Two tie rods run under a submarine's pressure tube and pull its end caps on. This part ties them to the tube, so that the front cap stays closed while the rear one is off.

The tube is 130 mm across and has a groove round it, 128 mm in diameter and 4.4 mm wide. The rods lie 49 mm below the tube's axis and 49 mm to each side. Each ends in a 7 mm shoulder, 0.2 mm ahead of the groove's aft wall, with an M4 stud pointing forward. A hexagon post, 7 mm across flats, screws onto the stud; its end face lies 7 mm ahead of the shoulder.

A rod pulls along its length with up to 85 N. The part must go on from below, and stay inside a flooded shell of 77.5 mm radius. Fresh or chlorinated water. 3,000 needed yearly.

The pull of both rods, 170 N, must reach the groove's wall. A flat arch does that. It spans only about 50° to each side of the bottom, so it slips on from below without opening.

It is moulded in ABS, which water doesn't attack, as a 4 mm plate, 0.4 mm thinner than the groove is wide. Its inner edge has a radius of 64.1 mm, 0.1 more than the groove's floor, and so reaches 0.9 mm behind the groove's wall. Over that arc the contact is about 100 mm²: 1.7 MPa.

At each rod an 8 mm eye, 7 mm long, fills the space between shoulder and post, so the stud clamps it solid. Its hole is 4.2 mm. The eyes stand just outside the tube's skin. The corners round them reach 76 mm from the axis, inside the shell.

One face is flat, so the mould parts there and pulls straight.

The model, in build123d:

```python
"""Rod yoke. Carries the two lower tie rods.

Drawn upside down: the origin lies on the tube's axis, level with the rods' shoulders. X points aft and Z down, which swaps port and starboard.
"""

import math
from build123d import *

def tan(degrees):
    return math.tan(math.radians(degrees))


def clock(radius, degrees):
    """y and z of a place on a circle round the tube's axis, counted from Z toward Y."""
    return radius * math.sin(math.radians(degrees)), radius * math.cos(math.radians(degrees))


DRAFT = 1
PLAY = 0.2  # between mouldings
BOW_X = 169
TUBE_X0 = 127
TIE_AT = 49
POST_L = 35
TIE_RODS = [(y, z) for z in (TIE_AT, -TIE_AT) for y in (-TIE_AT, TIE_AT)]
KEY_D = 128  # the yoke lies in this groove round the tube, and locks it to the tie rods
CLAMP_T = 4


def peg(at, way, d, length, draft=0):
    """A round boss or core pin that narrows along its way by the draft."""
    plane = Plane(origin=at, z_dir=way)
    return Solid.make_cone(d / 2, d / 2 - length * tan(draft), length, plane) if draft else Solid.make_cylinder(d / 2, length, plane)


def prism(plane, points, depth, draft=0, corner=0):
    """An outline, extruded with draft."""
    with BuildPart() as body:
        with BuildSketch(plane) as outline:
            with BuildLine():
                Polyline(*points, close=True)
            make_face()
            if corner:
                fillet(outline.vertices(), corner)
        extrude(amount=depth, dir=plane.z_dir, taper=draft)
    return body.part


def both_sides(points):
    """A half outline with its mirror image."""
    return [*points, *[(-u, v) for u, v in reversed(points)]]


AHEAD = (-1, 0, 0)
PORT = (0, -1, 0)
EYE_L = BOW_X - TUBE_X0 - POST_L  # clamped between a tie rod's shoulder and its post
EYE_LINE = [(44, 38), (53, 42), (57, 50), (50, 57)]


def rod_eyes(d, draft):
    return [peg((0, y, z), AHEAD, d, EYE_L, draft) for y, z in TIE_RODS[:2]]


with BuildPart() as yoke:
    add(prism(Plane((0, 0, 0), PORT, AHEAD), both_sides([*EYE_LINE, clock(72, 28), clock(72, 9)]), CLAMP_T, DRAFT))
    add(peg((0, 0, 0), AHEAD, KEY_D + PLAY, 6, -DRAFT), mode=Mode.SUBTRACT)
    add(rod_eyes(8, DRAFT))
    add(rod_eyes(4.2, -DRAFT), mode=Mode.SUBTRACT)

result = yoke.part
```
